- Closes the underside of a small quadcopter and carries its video electronics. 50,000 a year.
- Datum: x from the centreline, y aft, z up from the ground.
- Hull floor: flat underside at z 12, from y −47 to 35, 40 mm wide. A lead opening at x ±7, y −44 to −38.5 must be covered.
- Hull bosses, 3.8 mm across, end at z 8.9 at (±11, −38.6) and (±11, 12.6), with pilots for 1.7 mm screws.
- Video board: 26 mm wide, y −34 to −2, underside z 9.3, screwed at (9.8, −4.8) and (−9.8, −31.2). It gives off 1.5 W.
- Beneath its chip a 0.5 mm heat plate, 26 mm wide, y −35.4 to 1.2, needs support at z 6.7 against a soft pad.
- A downward camera, 8 mm square with a 5 mm barrel, at (0, 6).
- Keep 3 mm off the ground. A 5 g landing loads it with about 0.3 N.

The load is slight. The work is to hold a board, support a plate and let 1.5 W out. At this volume I mould a shallow ABS tub, parted at its rim, with a 1.2 mm floor at z 4.6 and walls that lean outward to the rim, where they are 1.4 mm thick.

Four tunnels, 5.6 mm outside, meet the hull's bosses. Their 3.5 mm bores sink the screw heads and leave 1 mm under each head. Two 3.8 mm bosses carry the board at z 9.3. Three ribs at x −11, 0 and 11 end at z 6.7, so the board's screws press the plate onto them.

Air enters through fourteen slots, 8.6 × 1.7 mm, placed between the ribs so that none is cut. It leaves by five notches in each long side of the rim, 2 mm deep, with faces leaning 3° because the mould halves shut there. The small camera looks through a 5.2 mm hole between two low ribs.

The part in build123d (millimetres):

```python
"""Belly cover."""

from math import copysign, radians, tan
from build123d import *

WALL = 1.2
DRAFT = 1
PILOT = 1.3
CLEAR = 1.9
HEAD_ROOM = 3.5
BOSS = 3.8
TUNNEL = 5.6
SHUT_OFF = 3  # the lean of a window's edge where one half of the mould shuts on the other
INSIDE_R, ROOT_R = WALL / 2, WALL / 4  # inside corners between walls, and at the roots of ribs and bosses
SIDES = (1, -1)  # left, right
FLOOR = 12
BELLY = [(4.6, 14.6, -43, 17, 4), (FLOOR - 1, 16.9, -46.9, 19.9, 4.9), (FLOOR, 17, -47, 20, 5)]
BELLY_SCREWS = [(s * 11, y) for s in SIDES for y in (-38.6, 12.6)]
BELLY_SEAT = 7.9
FLOW_Y = 6
VIDEO_TOP = FLOOR - 1.6
VIDEO_T = 1.1
VIDEO_SCREWS = [(9.8, -4.8), (-9.8, -31.2)]
CHIP_HIGH = 1.6
SPREADER_T = 0.5
THERMAL_GAP = 0.5
SPREADER_Z = VIDEO_TOP - VIDEO_T - CHIP_HIGH - THERMAL_GAP - SPREADER_T


def lean(height, angle=DRAFT):
    return abs(height) * tan(radians(angle))


def cut(*tools):
    add(list(tools), mode=Mode.SUBTRACT)


def block(x0, x1, y0, y1, z0, z1):
    return Solid.make_box(abs(x1 - x0), abs(y1 - y0), abs(z1 - z0), Plane((min(x0, x1), min(y0, y1), min(z0, z1))))


def peg(x, y, d, root, tip, draft=0.6):
    """A boss or a core pin along z: d across at its tip, wider toward its root."""
    foot = Plane((x, y, root), x_dir=(1, 0, 0), z_dir=(0, 0, tip - root))
    high = abs(tip - root)
    return Solid.make_cone(d / 2 + lean(high, draft), d / 2, high, foot) if draft else Solid.make_cylinder(d / 2, high, foot)


def rib(x0, x1, y0, y1, root, tip, draft=DRAFT):
    """A drafted block with these sizes at its tip."""
    (x0, x1), (y0, y1) = sorted((x0, x1)), sorted((y0, y1))
    rings = [[(x0 - g, y0 - g, z), (x1 + g, y0 - g, z), (x1 + g, y1 + g, z), (x0 - g, y1 + g, z)] for z, g in ((root, lean(tip - root, draft)), (tip, 0))]
    return Solid.make_loft([Wire.make_polygon(ring) for ring in rings], ruled=True)


def oblong(z, half, y0, y1, r):
    ring = Wire.make_rect(2 * half, y1 - y0)
    return Pos(0, (y0 + y1) / 2, z) * ring.fillet_2d(r, ring.vertices())


def tub(rows, inset=0, ends=(0, 0)):
    """A body through rounded rectangles; ends moves its first and last face along z."""
    lifts = [ends[0], *[0] * (len(rows) - 2), ends[1]]
    return Solid.make_loft([oblong(z + up, half - inset, y0 + inset, y1 - inset, max(r - inset, 0.4)) for (z, half, y0, y1, r), up in zip(rows, lifts)], ruled=True)


def eased(room, *heights, r=INSIDE_R):
    """A hollow with its edges at those heights rounded, so that it leaves no sharp inside corner."""
    return room.fillet(r, [edge for edge in room.edges() if any(abs(edge.position_at(0.5).Z - z) < 0.01 for z in heights)])


def rooted(upright, z, r=ROOT_R):
    """A rib or a boss with a radius all round where it leaves a level wall at that height."""
    wall = block(-200, 200, -200, 200, z, z + copysign(WALL, z - upright.center().Z))
    both = upright + wall
    return both.fillet(r, [edge for edge in both.edges() if edge.length < 200 and abs(edge.position_at(0.5).Z - z) < 0.01]) - wall


def belly_vents():
    return [rib(s * 13, s * 19, y - 2.5, y + 2.5, FLOOR + 1, FLOOR - 2, SHUT_OFF) for s in SIDES for y in range(-32, 0, 7)]


low = BELLY[0][0]
with BuildPart() as cover:
    add(tub(BELLY))
    cut(eased(tub(BELLY, WALL + 0.2, (WALL, 0)), low + WALL))
    add([rooted(peg(x, y, TUNNEL, low + 0.6, BELLY_SEAT + 1), low + WALL) for x, y in BELLY_SCREWS])
    add([rib(s * 4.2, s * 5.2, FLOW_Y - 3, FLOW_Y + 3, low + 0.6, low + 3) for s in SIDES])
    cut(*[peg(x, y, HEAD_ROOM, low, BELLY_SEAT) for x, y in BELLY_SCREWS])
    # Bosses for the video board, ribs under its heat spreader, and notches in the rim that let the warm air out
    add([rooted(peg(x, y, BOSS, low + 0.6, VIDEO_TOP - VIDEO_T), low + WALL) for x, y in VIDEO_SCREWS])
    add([rooted(rib(x - 0.5, x + 0.5, -27.5, -8.5, low + 0.6, SPREADER_Z), low + WALL) for x in (-11, 0, 11)])
    cut(*[peg(x, y, PILOT, VIDEO_TOP - VIDEO_T, low + 0.8) for x, y in VIDEO_SCREWS])
    cut(*belly_vents())
    with BuildSketch(Plane.XY.offset(low)):
        with Locations(*BELLY_SCREWS):
            Circle(CLEAR / 2)
        with Locations((0, FLOW_Y)):
            Circle(2.6)
        with Locations((0, -18)), GridLocations(11, 3, 2, 7):
            SlotOverall(8.6, 1.7)
    extrude(amount=BELLY_SEAT + 1 - low, mode=Mode.SUBTRACT)

result = cover.part
```
